- Frames an optical distance sensor in the wall of a robot and holds its board at the right depth.
- Datum: centre of the window, on the wall's inner face; x along the window, outward positive.
- Wall: 1.5 thick, painted, window 29.5 x 8, two M3 holes at x ±18.5.
- Sensor board behind: 45 x 12, with the same two holes. Its chip sits at the centre. Chip and capacitors fill a strip 24 x 4 and stand up to 2 high.
- The chip looks out through open air, 12 degrees to each side.
- A neighbouring wall stands at x 24 on one side, and a metal tab passes 6.5 above the centre.
- Load: the clamping of two M3 screws, and a touch of the hand.
- 2,000 a year; indoors.

Two thousand small, equal pieces a year suit a simple two-part mould. Black ABS is used, parted at the front of the flange and gated at one end, so there are no slides.

The flange is 45 x 12 mm like the board behind it, which clears both the side wall and the tab. The screws pass through wall, flange and board together, so the holder needs no fixings of its own. At 2.2 mm the flange is deep enough for the 2 mm parts, which lie in a 25 x 5 pocket in its back.

A raised face fills the window with 0.2 mm of play all round, for the paint, and stands 0.8 mm proud of the wall. Its sides have 1 degree of draft.

The eye is a 5.6 x 3.6 opening that widens outward at 12 degrees a side, so its edges stay out of the sensor's view. A shallow scoop, 1.1 mm deep, lies beside it.

The model, in build123d:

```python
"""Range holder. z = 0 lies against the inside of the wall."""

from build123d import *

SHEET = 1.5
M3_CLEAR = 3.4
RANGE_WINDOW = (29.5, 8)
RANGE_SCREW_PITCH = 37
RANGE_HOLDER = (45, 12, 2.2)
RANGE_PROUD = 0.8

length, width, back = RANGE_HOLDER
face = SHEET + RANGE_PROUD
with BuildPart() as holder:
    with BuildSketch():
        RectangleRounded(length, width, 1.5)
        with GridLocations(RANGE_SCREW_PITCH, 0, 2, 1):
            Circle(M3_CLEAR / 2, mode=Mode.SUBTRACT)
    extrude(amount=-back)
    with BuildSketch():
        Rectangle(RANGE_WINDOW[0] - 0.4, RANGE_WINDOW[1] - 0.4)
    extrude(amount=face, taper=1)
    with BuildSketch(Plane.XY.offset(-back)):
        RectangleRounded(25, 5, 1)  # room for the chip and its capacitors
    extrude(amount=back, taper=1, mode=Mode.SUBTRACT)
    with BuildSketch():
        Rectangle(5.6, 3.6)
    extrude(amount=face, taper=-12, mode=Mode.SUBTRACT)
    # a scoop beside the eye
    with BuildSketch(Plane.XY.offset(face)):
        with Locations((-6, 0)):
            SlotOverall(13, 6)
    with BuildSketch(Plane.XY.offset(face - 1.1)):
        with Locations((-3.2, 0)):
            SlotOverall(5.5, 3.4)
    loft(mode=Mode.SUBTRACT)

result = holder.part
```
